A toothed belt drives each wheel of an outdoor robot at fixed pulley centres, and an idler has to take up the belt's tolerance. The idler's inner race is 12 mm in bore, 14.5 mm outside and 17 mm long; the part that turns on it ends 0.5 mm short of the race at each end. An 8 mm spacer keeps it off an aluminium wall, which can have one M5 thread wherever it suits. Design the piece that carries the race and shifts its centre at least 2 mm either way across the belt. It is set with a spanner from the outer side and then locked. The belt pushes the idler with up to 170 N. A cover stands 8.5 mm beyond the race's outer face, and everything there must fit under it. The place is damp and cold; 240 are used a year.

Turning a pin about an off-centre screw moves the idler without slots or a slide. The pin is turned from 303 stainless, with the hexagon milled on its head.

The stem is 11.96 mm across, a sliding fit in the race. A 5.2 mm hole for the M5 screw runs through it 2.2 mm off centre, which gives the 2 mm of shift each way with a little over. The thinnest wall is still 5.98 - 2.2 - 2.6 = 1.2 mm.

The stem is 24.7 mm long, 0.3 mm less than race and spacer together. It therefore never reaches the wall, and the screw clamps head, race and spacer into one stack that can't turn. The 17 mm hexagon covers the race's end face and takes a common spanner. At 5 mm thick, with a low button head on the screw, it stays inside the 8.5 mm under the cover.

The part in CadQuery (millimetres):

```python
"""Eccentric. Carries the idler, and is turned by its head to tension the belt. It ends short of the wall, so its screw clamps head, race and spacer."""

import math

import cadquery as cq

LEAD_IN = 0.4
CHEEK_IN = 26
CHEEK_T = 10
CHEEK_OUT = CHEEK_IN + CHEEK_T
BEARING_W = 9
BEARING_X = 25.5
PULLEY_X = BEARING_X + BEARING_W
BELT_W = 15
IDLER_W = 17
IDLER_BORE = 12
BELT_X = PULLEY_X + 10.5
THROW, ECCENTRIC_FLATS, ECCENTRIC_HEAD, ECCENTRIC_BORE = 2.2, 17, 5, 5.2  # drawn in mid range: a quarter turn slackens the belt by 0.6 mm, or takes up 0.8
IDLER_X = BELT_X + (BELT_W - IDLER_W) / 2
IDLER_STAND = IDLER_X - CHEEK_OUT

ECCENTRIC_L = IDLER_STAND + IDLER_W - 0.3

r, c = IDLER_BORE / 2 - 0.02, LEAD_IN
eccentric = (
    cq.Workplane("XY")
    .circle(r)
    .extrude(-ECCENTRIC_L)
    .faces("<Z")
    .chamfer(c)
    .faces(">Z")
    .workplane(origin=(0, 0, 0))
    .polygon(6, ECCENTRIC_FLATS / math.cos(math.pi / 6))
    .extrude(ECCENTRIC_HEAD)
    .faces(">Z")
    .workplane(origin=(-THROW, 0, 0))
    .hole(ECCENTRIC_BORE)
)

result = eccentric
```
